- Job: fixed to the front of a small plastic frame in an articulated robot, it carries the round peg of the link from ahead and passes that link's turning moment to the frame. On three of the four frames it is also the front stop for a servo pushed in from behind.
- Datum: the frame's front face, middle of its widest line; z up.
- Peg: Ø7, standing forward at (5.3, 16.6), held by an M3 screw from behind. On one frame it is at x −5.3.
- Frame: two 2.9 mm holes at (±18, −4.5). The servo's window is 23.3 wide; slots for its ears begin at z 0.6 and must stay uncovered beside the peg.
- Loads: 0.55 N m about an upright axis; 55 N forward from the servo case.
- Dry room. 20 a year.

One flat piece can do both jobs: a crossbar over the window and a stem up to the peg. Flat means a single laser cut in 2 mm 5052-H32, and the piece can be turned over for the frame with its peg on the other side.

The crossbar is 46 × 10 mm, centred on the two frame holes. Its top edge is at z 0.5, just under the ear slots. It has 2.5 mm holes for press-in studs, so nothing stands out in front.

The stem is 10 mm wide and is sized by twist: 550 / (0.29 × 10 × 2²) = 47 MPa, under half of the 110 at which this alloy yields in shear. The servo's 55 N bends the bar as two forces of 27.5 N, at most 12.4 mm from the studs: 27.5 × 12.4 / 6.7 = 51 MPa. The turning moment bends the bar too. The studs, 36 mm apart, answer it with 550 / 36 = 15.3 N each, and the farther one is 23.3 mm from the stem's middle: 15.3 × 23.3 / 6.7 = 53 MPa. Together that is 104 MPa, of the 190 or so at which this alloy yields in tension.

The stem ends in a 5 mm radius round the 3.4 mm screw hole, so the peg's whole foot has metal behind it. The inner corners have a 1 mm radius.

CAD program (FreeCAD, mm):

```python
"""Micro tongue: a crossbar on the frame, here called the rib, and a stem that carries the peg.

Drawn flat: x runs across, y is the brief's z, and the thickness runs forward from z = 0 on the frame's front face.
Turned over, it serves the frame with its peg at x -5.3.
"""

import FreeCAD as App
import Part
from FreeCAD import Vector

MICRO = dict(height=22.7, shaft=5.3, collar_h=4, spline_h=3.2, arm_t=2)
SMALL_RIB = dict(servo=MICRO, floor=-14.3, screw_x=18)
SCREW_PLAY = 0.4
M3_CLEAR = 3 + SCREW_PLAY
STUD = 2.5
SHEET = 2  # thickness
BAR_Z, BAR_H, BAR_END = -4.5, 10, 5  # the crossbar: its middle's height, its width, and how far it runs on past each stud
STEM_W, CORNER_R = 10, 1


def arm_height(servo):
    """How high the middle of the horn, the arm on the servo's output shaft, lies above the case's foot."""
    return servo["height"] + servo["collar_h"] + servo["spline_h"] + servo["arm_t"] / 2


def spine(rib):
    """The peg's height, the brief's z: level with the horn."""
    return rib["floor"] + arm_height(rib["servo"])


def rib_screws(rib):
    return [(-rib["screw_x"], BAR_Z), (rib["screw_x"], BAR_Z)]


def web(rib, low, high, stem):
    """The crossbar and the upright stem, as they lie on the rib."""
    x = rib["servo"]["shaft"]
    half = rib["screw_x"] + BAR_END
    bar = Part.makeBox(2 * half, BAR_H, SHEET, Vector(-half, BAR_Z - BAR_H / 2, 0))
    bar = bar.makeFillet(2, [e for e in bar.Edges if e.BoundBox.ZLength > SHEET / 2])

    # the stem, with a round end about the peg
    a, b = Vector(x - stem / 2, low, 0), Vector(x + stem / 2, low, 0)
    c, d = Vector(x + stem / 2, high, 0), Vector(x - stem / 2, high, 0)
    outline = Part.Wire([
        Part.LineSegment(a, b).toShape(),
        Part.LineSegment(b, c).toShape(),
        Part.Arc(c, Vector(x, high + stem / 2, 0), d).toShape(),
        Part.LineSegment(d, a).toShape(),
    ])
    upright = Part.Face(outline).extrude(Vector(0, 0, SHEET))

    body = bar.fuse(upright).removeSplitter()
    corners = [
        e for e in body.Edges
        if e.BoundBox.ZLength > SHEET / 2
        and abs(abs(e.CenterOfMass.x - x) - stem / 2) < 0.01
        and abs(abs(e.CenterOfMass.y - BAR_Z) - BAR_H / 2) < 0.01
    ]
    body = body.makeFillet(CORNER_R, corners)
    for sx, sy in rib_screws(rib):
        body = body.cut(Part.makeCylinder(STUD / 2, SHEET + 2, Vector(sx, sy, -1)))
    return body


rib = SMALL_RIB

tongue = web(rib, BAR_Z, spine(rib), STEM_W)
tongue = tongue.cut(Part.makeCylinder(M3_CLEAR / 2, SHEET + 2, Vector(rib["servo"]["shaft"], spine(rib), -1)))

result = tongue
Part.show(result)
```
